- The hollow motor shaft of a robot joint: it carries the rotor and drives a strain wave reducer. 600 a year.
- Datum: z = 0 at the inner side of the front bearing; z points to the reducer.
- Bearings: two 6802 (15 x 24 x 5 mm), inner rings at z 0 to 5 and -25 to -20, tight on the shaft.
- Rotor: bore 17 mm, z -17 to -3, slid on from the front and bonded.
- Wave generator: bore 11 mm with one flat 5.1 mm from the axis, z 6.5 to 13. It must run true to the bearings within 0.02 mm.
- Brake hub: same bore and flat, z -44.1 to -25. Behind it a code wheel, bore 11 mm, to z -45.3.
- A 7 mm cable tube passes through and turns at another speed.
- Torque up to 0.46 N m, 2,000 rpm.

Everything sits on one axis, so this is a turned part: C45 bar, drilled through at 8.5 mm. That leaves 0.75 mm round the cable tube.

The diameters step up toward the middle, so each part slides on from its own end. The rotor's seat is 16.96 mm, with room for the bond, and a 19 mm collar stops the rotor at z = -17. Shoulders at z = 0 and -20 locate the bearings.

Bearing seats of 15.01 mm and the wave generator's of 10.98 mm are ground in one holding, as their common axis decides how true the generator runs.

One flat is milled at either end, 5.1 mm from the axis. It leaves 0.85 mm of wall, which is enough: 0.46 N m twists the 10.96 mm end with only about 4 MPa at that thin wall. The steel stays bare, so nothing builds up on the fits.

CAD program (FreeCAD, mm):

```python
"""Large rotor shaft. A flat at either end drives the wave generator and the brake disc"""

import math
import FreeCAD as App
import Part
from FreeCAD import Vector

PLAY = 0.04
TIGHT = 0.02


class Module:
    """A joint module. Its z runs along the axis toward the output, from the shoulder that it is screwed to."""
    def __init__(self, core, stack, shaft, flange, spline, brake_l, boss, spacer):
        self.core, self.stack, self.shaft = core, stack, shaft
        self.flange, self.spline = flange, spline
        self.brake_l, self.boss, self.spacer = brake_l, boss, spacer

    mount = property(lambda m: 2 * m.flange)  # the reducer's back
    front_bearing = property(lambda m: m.mount - 1 - BEARING_W)
    stator_z = property(lambda m: m.front_bearing - END_ROOM - m.stack)
    floor = property(lambda m: m.stator_z - END_ROOM)
    back = property(lambda m: m.floor - BEARING_W - 2)
    ring_z = property(lambda m: m.mount + m.spline)
    brake_z = property(lambda m: m.back + m.boss)  # the face round the rear bearing's boss
    board_z = property(lambda m: m.brake_z - m.brake_l - m.spacer)
    tail = property(lambda m: m.board_z + WHEEL_Z)  # the rotor shaft's rear end


LARGE = Module(core=17, stack=14, shaft=15, flange=3, spline=7, brake_l=14, boss=2, spacer=10)
BEARING_W = 5
END_ROOM = 3
SHAFT_END = 11
SHAFT_FLAT = 5.1
SHAFT_BORE = 8.5
WHEEL_Z = 3.7


def block(x0, x1, y0, y1, z0, z1):
    return Part.makeBox(x1 - x0, y1 - y0, z1 - z0, Vector(x0, y0, z0))


def chamfered(points):
    """A third number at a corner is its chamfer."""
    out = []
    for k, p in enumerate(points):
        near = (points[k - 1], points[(k + 1) % len(points)]) if len(p) > 2 else ()
        out += [tuple(p[i] + (q[i] - p[i]) * p[2] / math.dist(p[:2], q[:2]) for i in (0, 1)) for q in near] or [p]
    return out


def half_section(points):
    """The sketch of a round piece from (radius, z) corners."""
    corners = [Vector(r, 0, z) for r, z in chamfered(points)]
    return Part.Face(Part.makePolygon(corners + corners[:1]))


def shaft_section(m):
    """The bearing seats are k5, and are ground in one holding with the wave generator's."""
    end, core = (SHAFT_END - PLAY) / 2, (m.core - PLAY) / 2
    nose, seat = (SHAFT_END - TIGHT) / 2, (m.shaft + TIGHT / 2) / 2
    return [(SHAFT_BORE / 2, m.ring_z), (nose, m.ring_z, 0.3), (nose, m.mount + 0.5), (seat, m.mount + 0.5, 0.2), (seat, m.front_bearing), (core, m.front_bearing, 0.3),
            (core, m.stator_z), (core + 1, m.stator_z), (core + 1, m.floor + 1), (core, m.floor + 1), (core, m.floor), (seat, m.floor),
            (seat, m.floor - BEARING_W, 0.2), (end, m.floor - BEARING_W), (end, m.tail, 0.3), (SHAFT_BORE / 2, m.tail)]


def shaft_ends(m):
    return (m.mount + 0.5, m.ring_z), (m.tail, m.floor - BEARING_W)


m = LARGE

part = half_section(shaft_section(m)).revolve(Vector(0, 0, 0), Vector(0, 0, 1), 360)
part = part.cut([block(SHAFT_FLAT, SHAFT_END, -SHAFT_END, SHAFT_END, *end) for end in shaft_ends(m)])

result = part.removeSplitter()
Part.show(result)
```
